- Front end of a desktop CNC router's base. It holds the Y guides and takes the Y screw's thrust. Positions are in mm from the middle of its lower edge.
- Two guide shafts, 20 h6, end here at ±170, 26.5 up. Their ends have M6 threads.
- The ball screw lies at 0, 35 up. Its matched bearing pair is 24 across and 12 wide; the retainer behind it has four M3 screws on a 32 circle. A 19.4 spacer turns with the screw and leads out to a hand knob.
- The bed rests on the upper edge, 80 up. A ledger below it has M5 threads at ±60 and ±180, 72 up.
- Below come side angles with M6 feet at ±175 and M4 screws at ±195; above, lips with M4 screws at ±191.
- Thrust reaches 680 N either way in a stall. The base's four feet carry 480 N in all.
- Chips and dust; no shimming at assembly.
- 800 a year.

Shafts and screw must lie parallel without shims, so their seats have to come from one set-up. That makes this a milled plate: 6061-T6, 400 x 80 x 15 mm, with both 20 mm sockets and the 24 mm bearing seat bored from the inner face.

The bearings set the thickness. Their seat is 12 mm deep and leaves a 3 mm lip, which takes the forward thrust: 680/(π x 24 x 3) = 3 N/mm² in shear. The lip's 20 mm bore leaves 0.3 mm round the turning spacer, a narrow way in for chips.

The shaft sockets are 5 mm deep. Behind each, a counterbore of 6.5 mm sinks the M6 head and leaves 3.5 mm of metal to clamp on. The ledger's M5 heads are sunk too, so the front stays flat.

Feet, side angles and lips screw into threads in the lower and upper edges, on the middle of the thickness. This needs no brackets.

The part in build123d (millimetres):

```python
"""Front plate."""

from build123d import *

RIGHT, LEFT, REAR, FRONT, UP, DOWN = (1, 0, 0), (-1, 0, 0), (0, 1, 0), (0, -1, 0), (0, 0, 1), (0, 0, -1)
BASE_W, BASE_L = 400, 520
PLATE_T, END_H = 15, 80  # end plates, cross plate and uprights are of one thickness
FOOT_H = 18
FOOT_X = 175
ANGLE_T = 2
SIDE_SCREW_X = 195
LIP_SCREW_X = 191
LEDGER_H = 16
LEDGER_SCREW_XS = (-180, -60, 60, 180)
END_Z = FOOT_H + ANGLE_T
DECK_Z = END_Z + END_H
Y_SHAFT_D, Y_SHAFT_X, Y_SHAFT_Z, Y_SCREW_Z = 20, 170, 46.5, 55
SOCKET = 5  # depth of the shafts' seats
SPAN = 406  # between the uprights
HEAD_X = 113
X_SCREW_Y, X_SCREW_Z = 508, 275
CARRIAGE_TOP = 368
TOP_T = 12
Z_SCREW_Y = 449
Z_REGISTER = 2  # for the upper fixed bearing
FIXED_D, FIXED_W, FIXED_LIP_D = 24, 6, 20  # bearing 7901
RETAINER_CIRCLE = 32
CEILING_Z = CARRIAGE_TOP - TOP_T
Z_SHOULDER = CEILING_Z + Z_REGISTER - 2 * FIXED_W
PITCH = {2: 0.4, 3: 0.5, 4: 0.7, 5: 0.8, 6: 1, 8: 1.25}
CORE = {2: 1.6, 3: 2.5, 4: 3.3, 5: 4.2, 6: 5, 8: 6.8}
CLEAR = {2: 2.4, 3: 3.4, 4: 4.5, 5: 5.5, 6: 6.6, 8: 9}
COUNTERBORE = {3: 6, 4: 8, 5: 10, 6: 11}
SINK = {3: 3.5, 4: 4.5, 5: 6, 6: 6.5}
SIDES = (-1, 1)
ON = (Align.CENTER, Align.CENTER, Align.MIN)
UNDER = (Align.CENTER, Align.CENTER, Align.MAX)
FLIP = Rot(180, 0, 0)


def frame(origin, x_dir, z_dir):
    return Plane(origin, x_dir, z_dir).location


def facing(way, points):
    """Places on a face that looks that way."""
    return [Plane(p, z_dir=way).location for p in points]


def around(place, circle, start=45):
    """Four places on a bolt circle."""
    return [place * Rot(0, 0, start + 90 * k) * Pos(circle / 2, 0, 0) for k in range(4)]


def sunk(places, depth):
    return [p * Pos(0, 0, -depth) for p in places]


def behind(places, depth):
    """The far ends of through holes, looking the other way."""
    return [p * FLIP for p in sunk(places, depth)]


def on(piece_at, places):
    """Places in the coordinates of the piece that stands at piece_at."""
    return [piece_at.inverse() * p for p in places]


ENDS = [Pos(), Pos(0, BASE_L, 0) * Rot(0, 0, 180)]  # what the front has, the rear has too
FRONT_PLATE_AT, REAR_PLATE_AT = [e * Pos(0, 0, END_Z) for e in ENDS]
DRIVES = [frame((SPAN / 2, X_SCREW_Y, X_SCREW_Z), UP, LEFT), frame((0, PLATE_T, Y_SCREW_Z), RIGHT, REAR), frame((HEAD_X, Z_SCREW_Y, Z_SHOULDER), FRONT, DOWN)]
Y_SHAFTS = facing(REAR, [(s * Y_SHAFT_X, PLATE_T, Y_SHAFT_Z) for s in SIDES])
FEET = [e * p for e in ENDS for p in facing(DOWN, [(s * FOOT_X, PLATE_T / 2, FOOT_H) for s in SIDES])]
SIDE_SCREWS = [e * p for e in ENDS for p in facing(DOWN, [(s * SIDE_SCREW_X, PLATE_T / 2, FOOT_H) for s in SIDES])]
LIP_SCREWS = [e * Pos(s * LIP_SCREW_X, PLATE_T / 2, DECK_Z + ANGLE_T) for e in ENDS for s in SIDES]
LEDGER_SCREWS = [e * p for e in ENDS for p in facing(FRONT, [(x, 0, DECK_Z - LEDGER_H / 2) for x in LEDGER_SCREW_XS])]
Y_SHAFT_SCREWS = [e * p for e in ENDS for p in behind(Y_SHAFTS, PLATE_T)]


def bore(d, depth, places):
    with Locations(*places):
        Cylinder(d / 2, depth, align=UNDER, mode=Mode.SUBTRACT)


def seat(d, depth, places, lead=0.5):
    """A bore with a lead-in."""
    bore(d, depth, places)
    with Locations(*places):
        Cone(d / 2, d / 2 + lead, lead, align=UNDER, mode=Mode.SUBTRACT)


def drilled(d, depth, places):
    """A blind hole that ends in the drill's point."""
    bore(d, depth, places)
    with Locations(*behind(places, depth)):
        Cone(d / 2, 0, 0.3 * d, align=ON, mode=Mode.SUBTRACT)


def tapped(m, depth, places):
    drilled(CORE[m], depth + 2 * PITCH[m], places)
    bore(m, depth, places)


def counterbored(m, depth, places, sink=None):
    bore(CLEAR[m], depth, places)
    bore(COUNTERBORE[m], sink or SINK[m], places)


def fixed_bearing_seat(piece_at, axis):
    seat(FIXED_D, 2 * FIXED_W, on(piece_at, [DRIVES[axis]]))  # two bearings 7901, H7
    bore(FIXED_LIP_D, PLATE_T, on(piece_at, [DRIVES[axis]]))
    tapped(3, 6.5, on(piece_at, around(DRIVES[axis], RETAINER_CIRCLE)))


def end_plate():
    at = FRONT_PLATE_AT
    with BuildPart() as plate:
        Box(BASE_W, PLATE_T, END_H, align=(Align.CENTER, Align.MIN, Align.MIN))
        seat(Y_SHAFT_D, SOCKET, on(at, Y_SHAFTS))
        counterbored(6, PLATE_T, on(at, Y_SHAFT_SCREWS[:2]))
        counterbored(5, PLATE_T, on(at, LEDGER_SCREWS[:4]))
        tapped(6, 12, on(at, sunk(FEET[:2], ANGLE_T)))
        tapped(4, 8, on(at, sunk(SIDE_SCREWS[:2] + LIP_SCREWS[:2], ANGLE_T)))
    return plate.part


with BuildPart() as plate:
    add(end_plate())
    fixed_bearing_seat(FRONT_PLATE_AT, 1)

result = plate.part
```
